In a centrifuge's cooling circuit this tube throttles liquid R134a between drier and evaporator. The circuit moves 380 W at −10 °C, about 380 / 130 = 2.9 g/s. The final flow will be set on test, so the length should be easy to change.

Positions are right of and behind the bowl's axis, heights above the bench.
- Evaporator: a plug with a 2.1 mm bore at 159.6 / 73.6 mm, 152 mm high. The tube leaves it level, forwards and to the right, 60° from the left-right line.
- Guard ring: 380 mm inside, 388 outside. The evaporator fills it to 358 mm. The way out is a notch at 11° to 15° behind the right, open from 244 mm up to the deck at 268 mm.
- Drier: upright, outlet at its lower end, 342 mm right and 5 mm in front. Its 2.1 mm socket opens downwards 69 mm high and is 8 mm deep.
- Between compressor and fan, the way down is 41 mm wide.

Annual quantity: 1,500.

Flow depends on bore and length, so I start from those: copper tube of 2 mm with a 0.55 mm wall, which leaves a 0.9 mm bore, and about 1.44 m of it. Whether this passes 2.9 g/s is to be tested.

The direct way is much shorter, so ten turns of 15 mm radius take up 0.94 m. They lie at 3.5 mm pitch in a bundle 32 mm across, outside the guard. Each turn is worth 94 mm, so the length can be corrected there without moving either end.

From the evaporator the tube turns up between coil and guard, where 11 mm are free, and leaves through the notch at 256 mm. After the turns it drops through the gap beside the fan and makes a U of 10 mm radius, so that it enters the drier from below. Liquid then covers the outlet and the tube does not draw gas.

The tightest bends have an 8 mm radius, four tube diameters, which a tube this thin takes without flattening much.

The part in FreeCAD (millimetres):

```python
"""Capillary. The origin is on the bench, under the cabinet's front left corner; x runs to the right, y to the rear."""

import math

import FreeCAD as App
import Part
from FreeCAD import Vector


def polar(radius, angle):
    return radius * math.cos(math.radians(angle)), radius * math.sin(math.radians(angle))


CX, CY = 236, 272  # the bowl's axis
BOWL_R = 170
BOWL_T = 1
COIL_D = 8
COIL_Z = 152
COIL_START = 30
COIL_LEAD = 16
COIL_R = BOWL_R + BOWL_T + COIL_D / 2
COIL_WAY, COIL_IN = Vector(*polar(1, COIL_START + 90)), Vector(*polar(-1, COIL_START))
COIL_MOUTH = Vector(CX, CY, COIL_Z) - COIL_IN * COIL_R - COIL_WAY * COIL_LEAD
CAPILLARY_TUBE = (2, 0.55)
CAPILLARY = (COIL_MOUTH + COIL_WAY * 12, COIL_WAY * -1, Vector(0, 0, 1), [
    ("FEED", 36), ("BEND", 90, 8), ("FEED", 88), ("TURN", -137), ("BEND", 90, 8), ("FEED", 90),
    ("TURN", -90), ("BEND", 3600, 15, 3.5), ("FEED", 48), ("TURN", 90), ("BEND", 90, 8), ("FEED", 150),
    ("TURN", 180), ("BEND", 180, 10), ("FEED", 14)])


def run(start, heading, toward, moves):
    """The centre line of a bent tube."""
    at, heading, toward, edges = Vector(start), Vector(heading).normalize(), Vector(toward).normalize(), []
    for move, size, *bend in moves:
        if move == "TURN":
            toward = App.Rotation(heading, size).multVec(toward)
            continue
        if move == "FEED":
            edge = Part.makeLine(at, at + heading * size)
        else:
            radius, pitch = (*bend, 0)[:2]
            axis = heading.cross(toward)
            if pitch:
                edge = Part.makeHelix(pitch, pitch * size / 360, radius).Edges[0]
            else:
                edge = Part.makeCircle(radius, Vector(0, 0, 0), Vector(0, 0, 1), 0, size)
            edge.Placement = App.Placement(at + toward * radius, App.Rotation(toward * -1, heading, axis, "ZXY"))
            turn = App.Rotation(axis, size)
            heading, toward = turn.multVec(heading), turn.multVec(toward)
        edges.append(edge)
        at = edge.valueAt(edge.LastParameter)
    return edges


def pipe(path, d, wall):
    line = Part.Wire(run(*path))
    outer, inner = [
        line.makePipeShell([Part.Wire(Part.makeCircle(r, path[0], path[1]))], True, False)
        for r in (d / 2, d / 2 - wall)
    ]
    return outer.cut(inner)


result = pipe(CAPILLARY, *CAPILLARY_TUBE)
Part.show(result)
```
